- Joins a platinum electrode wire to a socket in a removable lid, and parts from it when the lid is lifted. Datum: the face that presses on the wire.
- Below: an eye of 0.25 mm wire, 5.05 mm across, on a washer let into a plastic shelf 2.5 thick with a 4.2 hole. A 0.8 washer, a 0.5 wave washer and an M4 nut, 3.2 high, follow underneath.
- The soft wire must not twist while the nut is tightened.
- Above: socket mouth at 11.25 mm, bore 4.0, 19.5 deep.
- A bought sleeve spring, rolled from strip with an open seam, must stay on the pin: 9.8 long, bore 3.3, 0.3 thick, 4.25 at its widest. It may be strained 0.9% once, when fitted.
- The circuit must be open after 14 mm of lift.
- 0.32 A; 17 N along the axis; salty vapour.
- Needed: 3,000 a year.

Small round contacts in salty vapour suggest gilt brass. C360 turns cleanly, and hexagon bar supplies the spanner flats: a collar 7 mm across flats and 2.5 high covers the wire's eye and is held still while the nut turns.

The M4 stud is 8.5 mm long. Wire, shelf, washers and nut take 7.25, so 1.25 mm shows beyond the nut.

The tip is 23.5 mm above the seat, which puts 12.25 mm in the socket, inside the 14 mm allowed. The 3.9 mm shank ends at 11 mm, just below the mouth. From there a neck of 3.2 x 10 mm takes the spring with 0.05 mm a side and 0.2 mm of end play.

The head is 3.7 mm. Snapping the spring over it strains the strip by 0.15 x (1/1.8 - 1/2.0) = 0.83%; a 3.9 mm head would need 1.2%. It still catches the spring by 0.2 mm a side. The nose tapers to 2.9 mm to find the socket.

The model, in FreeCAD:

```python
"""Terminal pin. A 4 mm plug on an M4 stud; a spanner holds it by its hexagon, and its neck takes the lantern spring."""

import math

import FreeCAD as App
import Part
from FreeCAD import Vector

PIN_D, PIN_L, NOSE_L, NOSE_D, NECK_D, NECK_L, COLLAR_AF, COLLAR_H, STUD_D, STUD_L = 3.9, 21, 2.5, 2.9, 3.2, 10, 7, 2.5, 4, 8.5  # 4 mm plug
HEAD_D = 3.7  # the lantern spring snaps over the pin's head
NECK_Z = COLLAR_H + PIN_L - NOSE_L - NECK_L


def turned(*profile):
    """A round piece from its (radius, z) outline."""
    points = [Vector(x, 0, z) for x, z in profile]
    face = Part.Face(Part.makePolygon(points + points[:1]))
    return face.revolve(Vector(0, 0, 0), Vector(0, 0, 1), 360)


tip, r, stud = COLLAR_H + PIN_L, PIN_D / 2, STUD_D / 2
pin = turned((0, -STUD_L), (stud - 0.5, -STUD_L), (stud, 0.5 - STUD_L), (stud, 0), (r, 0), (r, NECK_Z),
             (NECK_D / 2, NECK_Z), (NECK_D / 2, tip - NOSE_L), (HEAD_D / 2, tip - NOSE_L), (HEAD_D / 2, tip - NOSE_L / 2), (NOSE_D / 2, tip), (0, tip))

corner_r = COLLAR_AF / 2 / math.cos(math.radians(30))
corners = [Vector(corner_r * math.cos(math.radians(60 * i)), corner_r * math.sin(math.radians(60 * i)), 0) for i in range(6)]
collar = Part.Face(Part.makePolygon(corners + corners[:1])).extrude(Vector(0, 0, COLLAR_H))

result = pin.fuse(collar).removeSplitter()
Part.show(result)
```
